Backbone of a 3.5 kW RF generator: it carries electronics on both faces and puts 1.9 kW into water. 500 a year, 5 kg at most. (x,y) in mm from centreline and front face; covers 213 apart, frame's wall ends at y 7.5, its side flanges (openings 18 high) at y 43.

- Tube 9.53, R25, from below, axis 2 under mid-height: (75,454) (75,75) (25,75) (25,345) (-25,345) (-25,75) (-75,75) (-75,375) (25,375) (25,454).
- M3 above, boards and shield: (0/±86,47/76) (0,138) (±62,90/266/409) (±15,287.5) (32,335.75/354.25) (0/±44,312) (-30,359) (59,383) (±86,395) (-79/45,428.5).
- M4 above, two 810 W amplifiers: (±11/±89,113/143/203).
- M4 below, supplies and mains units: (±96,63/158/218) (-65/-5,305) (-65,426) (-5,362) (40,331) (90,419) (-88,412).
- M4 edges: front x ±62/±73; rear (y 433.5) ±55/±97.5; sides y 245.
- Live 4 mm coil legs, reaching 0.4 into the top: (-86/56,281) (-56/86,323) (-43,336) (-85,366) (-15,333) (15,375) (85,346) (43,376).
- Through: two 12x3 bars (±8,253.5); 14 mm bush (10,424.5); 10 L/s air ahead of y 42.

With 5 kg allowed, I mill the plate from 6061-T6. At 213 x 426 x 16 mm it weighs about 3.4 kg; copper would weigh 11 kg. It is nickel-plated.

A 10 mm groove, open below, follows the tube, so there are no drilled channels to plug. It leaves about 0.2 mm each side for heat-conducting epoxy. 5.2 mm of metal remains between groove and top face, and 2.2 mm where a coil leg's pocket lies over it. The tube ends 1.2 mm inside the underside, so the units there lie flat.

M3 holes are drilled 10 mm deep and M4 holes 12.5 mm. Both are deeper than the metal over the groove, so every threaded hole stands beside it.

The 35 x 9 mm slot gives the bars at least 3 mm of air and leaves 2.5 mm of metal to the groove on either side. Pockets 12 mm wide and 3 mm deep keep the coil legs 4 mm from metal sideways and 2.6 mm below.

The front notch, 110 x 30 mm, passes the air at 0.010 / (0.11 x 0.03) = 3 m/s.

CAD program (CadQuery, mm):

```python
"""Cold plate."""

import cadquery as cq

WIDTH = 216
DEPTH = 525
SHEET = 1.5
SIDE = WIDTH / 2
REAR = DEPTH - SHEET  # inside of the rear panel
MID_SCREW = [(245, 0)]
FLANGE_EDGE = 7  # from a screw to the edge of its flange
TAPPED = {3: (2.5, 8, 10), 4: (3.3, 10, 12.5), 5: (4.2, 12, 15)}  # core, depth of thread, depth drilled
PANEL_T = 3
EAR_T = 3
FRAME_Y = PANEL_T + EAR_T
PLATE_FRONT, PLATE_REAR, DECK = FRAME_Y + SHEET, 433.5, 8  # DECK: half its thickness
AIR_NOTCH, BUS_SLOT, LOOM_HOLE, BOND = (110, 30), (35, 9), (10, 424.5), (-88, 412)
FRAME_SCREWS, TIE_RODS = (-73, -62, 62, 73), (-97.5, 97.5)
TUBE_R = 25
GROOVE_D, GROOVE_Z = 10, -2.2
TUBE_FRONT, TUBE_TURN, TUBE_CROSS, TUBE_END = 100, 320, 375, 454
WATER_OUT = TUBE_R
WATER_IN = 3 * TUBE_R
TRAY_SCREWS = (-55, 55)
MAINS_X = -35
UNITS = {  # middle, body, base, screws; the supplies give their heat to the plate through thermal compound
    "DC supply": ((0, 148), (170, 200, 48), (204, 200), [(x, y) for x in (-96, 96) for y in (-85, 10, 70)]),
    "Contactor": ((MAINS_X, 305), (45, 42, 47), (70, 42), [(-30, 0), (30, 0)]),
    "Line filter": ((MAINS_X, 394), (70, 54, 45), (70, 76), [(-30, 32), (30, -32)]),
    "Auxiliary supply": ((65, 375), (55, 76, 32), (60, 100), [(-25, -44), (25, 44)]),
}
BUS_Y = 253.5
DRIVER_Y = 61.5
BOARD_SCREW_X = 86
DRIVER_HOLES = [(x, y) for x in (-BOARD_SCREW_X, 0, BOARD_SCREW_X) for y in (-14.5, 14.5)]
AMP_X, AMP_Y = 50, 138  # the middle of each transistor
SPREADER_HOLES = [(x, y) for x in (-39, 39) for y in (-25, 5, 65)]
THERMOSTAT = (0, AMP_Y)
OUTPUT_Y = 337
COUPLER_Y = 58
OUTPUT_HOLES = [(-44, -25), (0, -25), (44, -25), (-30, 22), (59, 46), (-BOARD_SCREW_X, COUPLER_Y), (BOARD_SCREW_X, COUPLER_Y)]
COIL_R = 15
COIL_PITCH = 5.6
COIL_TURNS = 7.5
COILS = [(-71, -35, 0), (71, -35, 0), (-64, 14, 90), (0, 17, 0), (64, 24, 90)]  # two combine, three filter
COIL_FEET, LEG_POCKET = [(s * COIL_R, s * COIL_PITCH * COIL_TURNS / 2) for s in (-1, 1)], (12, 3)
LOADS = {  # place and turn, flange, pitch of screws, pitch of tabs
    "Balance resistor": ((0, -49.5, 0), (38, 20), 30, 12), "Harmonic load": ((32, 8, -90), (25, 10), 18.5, 6),
}
WALLS = (83, 259, 402)
WALL_SCREWS = (-62, 62)
GROMMET_D = 14
CONTROL = (154, 100)
CONTROL_X = -17
CONTROL_Y = REAR - CONTROL[1] / 2
CONTROL_HOLES = [(-62, -45), (62, -45)]


def on_output(place, points):
    x, y, turn = place
    spot = cq.Location((x, OUTPUT_Y + y, 0), (0, 0, 1), turn)
    return [(spot * cq.Location((u, v, 0))).toTuple()[0][:2] for u, v in points]


DRIVER_TAPS = [(x, DRIVER_Y + y) for x, y in DRIVER_HOLES]
OUTPUT_TAPS = [(x, OUTPUT_Y + y) for x, y in OUTPUT_HOLES]
CONTROL_TAPS = [(CONTROL_X + x, CONTROL_Y + y) for x, y in CONTROL_HOLES]
LOAD_TAPS = [tap for place, _, pitch, _ in LOADS.values() for tap in on_output(place, [(-pitch / 2, 0), (pitch / 2, 0)])]
COIL_LEGS = [leg for place in COILS for leg in on_output(place, COIL_FEET)]
WALL_TAPS = [(x, y + FLANGE_EDGE) for y in WALLS for x in WALL_SCREWS]
DECK_TAPS = DRIVER_TAPS + WALL_TAPS + LOAD_TAPS + OUTPUT_TAPS + CONTROL_TAPS + [THERMOSTAT]
SPREADER_TAPS = [(s * AMP_X + x, AMP_Y + y) for s in (-1, 1) for x, y in SPREADER_HOLES]
UNIT_TAPS = [(u + x, v + y) for (u, v), _, _, screws in UNITS.values() for x, y in screws]


def tapped(body, plane, origin, points, d):
    core, thread, drilled = TAPPED[d]
    face = cq.Workplane(plane, origin=origin)
    return body.copyWorkplane(face).pushPoints(points).cboreHole(core, d, thread, drilled)


def window(size, radius, y):
    return cq.Workplane("XY", origin=(0, y, 0)).box(*size, 2 * DECK).edges("|Z").fillet(radius)


def water_path(z):
    """Four passes, two under each amplifier; the last crosses under the output board, away from the mains."""
    return (
        cq.Workplane("XY", origin=(0, 0, z))
        .moveTo(WATER_IN, TUBE_END)
        .lineTo(WATER_IN, TUBE_FRONT)
        .threePointArc((2 * TUBE_R, TUBE_FRONT - TUBE_R), (TUBE_R, TUBE_FRONT))
        .lineTo(TUBE_R, TUBE_TURN)
        .threePointArc((0, TUBE_TURN + TUBE_R), (-TUBE_R, TUBE_TURN))
        .lineTo(-TUBE_R, TUBE_FRONT)
        .threePointArc((-2 * TUBE_R, TUBE_FRONT - TUBE_R), (-WATER_IN, TUBE_FRONT))
        .lineTo(-WATER_IN, TUBE_CROSS - TUBE_R)
        .tangentArcPoint((-WATER_IN + TUBE_R, TUBE_CROSS), relative=False)
        .lineTo(WATER_OUT - TUBE_R, TUBE_CROSS)
        .tangentArcPoint((WATER_OUT, TUBE_CROSS + TUBE_R), relative=False)
        .lineTo(WATER_OUT, TUBE_END)
    )


groove = (
    cq.Workplane("XZ", origin=(WATER_IN, TUBE_END, GROOVE_Z - DECK / 2))
    .slot2D(DECK + GROOVE_D, GROOVE_D, 90)
    .sweep(water_path(GROOVE_Z))
)

plate = (
    cq.Workplane("XY", origin=(0, (PLATE_FRONT + PLATE_REAR) / 2, 0))
    .box(WIDTH - 2 * SHEET, PLATE_REAR - PLATE_FRONT, 2 * DECK)
    .cut(window((AIR_NOTCH[0], 2 * AIR_NOTCH[1]), 10, PLATE_FRONT))
    .cut(window(BUS_SLOT, 3.5, BUS_Y))
    .cut(groove)
)

top = cq.Workplane("XY", origin=(0, 0, DECK))
plate = plate.copyWorkplane(top).pushPoints([LOOM_HOLE]).hole(GROMMET_D)
plate = plate.copyWorkplane(top).pushPoints(COIL_LEGS).hole(*LEG_POCKET)

plate = tapped(plate, "XY", (0, 0, DECK), DECK_TAPS, 3)
plate = tapped(plate, "XY", (0, 0, DECK), SPREADER_TAPS, 4)
plate = tapped(plate, "YX", (0, 0, -DECK), [(y, x) for x, y in UNIT_TAPS + [BOND]], 4)
plate = tapped(plate, "ZY", (SHEET - SIDE, 0, 0), [(z, y) for y, z in MID_SCREW], 4)
plate = tapped(plate, "YZ", (SIDE - SHEET, 0, 0), MID_SCREW, 4)
plate = tapped(plate, "XZ", (0, PLATE_FRONT, 0), [(x, 0) for x in FRAME_SCREWS], 4)
plate = tapped(plate, "ZX", (0, PLATE_REAR, 0), [(0, x) for x in TIE_RODS + TRAY_SCREWS], 4)

result = plate
```
